- Carries one long side of a load-bearing deck hatch, and half of the battery tray below it. Datum: the beam's mid-length, its back face, the deck's underside.
- Spans 800 mm between two cross members.
- Deck edge 40 mm in from the back, hatch edge 44. The 4 mm seam between them is the battery's gas outlet: at least 22 cm² must stay open below it.
- Two ribs under the hatch, 20 mm thick, come down past the upper flange onto seats at ±150 along the beam, 30 below the deck. The ribs end 45 mm in from the back. The seats bring up to 16 kN each, about 55 mm in from the back. The deck beside the hatch adds up to 20 kN, spread along the beam.
- The tray's brim meets the beam 160 below the deck. Three M10 bolts at 0 and ±280, 35 from the back; 120 kg.
- Battery gas, dust. 200 a year.

A channel gives a top flange for the deck, a bottom one for the tray and an open side for the seats. I saw S235 channel 160 x 65 x 8 to 800 mm.

The full top flange would cover the seam. It is milled back by 30 mm over 760 mm, which leaves 35 mm, short of the deck's edge. The open seam is then 4 x 760 = 30 cm². At each end 20 mm of full flange remains. The notch's corners have 6 mm radii.

The notched section has 72 cm³. The seats, 250 from the ends, and the deck give 16 x 0.25 + 20 x 0.8 / 8 = 6.0 kN m, or 83 MPa. The seats' load also sits off the web and twists the channel, so the true stress is higher; a proof load must settle it.

Three 11 mm holes in the lower flange take the tray's bolts.

The model, in build123d:

```python
"""Hatch beam. Its upper flange is cut back to pass the hatch's ribs and let the battery's gas out; its lower one carries the battery tray.
x points up from the beam's mid-height, so the deck's underside is x = 80; y = 0 is the back, and z runs along the beam from its middle."""

from build123d import *

HATCH_L = 850
HATCH_W = 660
VENT_L, VENT_DEPTH, VENT_R = 760, 30, 6  # length, depth and corner radius of the upper flange's cut, under the seam between hatch and deck
BEAM_H = 160
BEAM_W = 65
BEAM_T = 8
LEDGE = 25
HATCH_BEAM_L = HATCH_L - 2 * LEDGE
HATCH_BEAM_Y = HATCH_W / 2 - LEDGE + BEAM_W
TRAY_BOLT_XS = (-280, 0, 280)
TRAY_BOLT_Y = 335
CLEAR = {3: 3.4, 4: 4.5, 5: 5.5, 6: 6.6, 8: 9, 10: 11, 12: 13.5}


def channel(height, width, t):
    """The section of a channel with its back on the x axis."""
    with BuildSketch() as section:
        Rectangle(height, width, align=(Align.CENTER, Align.MIN))
        with Locations((0, t)):
            Rectangle(height - 2 * t, width, align=(Align.CENTER, Align.MIN), mode=Mode.SUBTRACT)
    return section.sketch


with BuildPart() as part:
    extrude(channel(BEAM_H, BEAM_W, BEAM_T), HATCH_BEAM_L / 2, both=True)
    with Locations(*[Location((-BEAM_H / 2, HATCH_BEAM_Y - TRAY_BOLT_Y, x), (0, -90, 0)) for x in TRAY_BOLT_XS]):
        Hole(CLEAR[10] / 2, BEAM_T)
    with BuildSketch(Plane.YZ.offset(BEAM_H / 2)):
        with Locations((BEAM_W, 0)):
            RectangleRounded(2 * VENT_DEPTH, VENT_L, VENT_R)
    extrude(amount=-BEAM_T, mode=Mode.SUBTRACT)

result = part.part
```
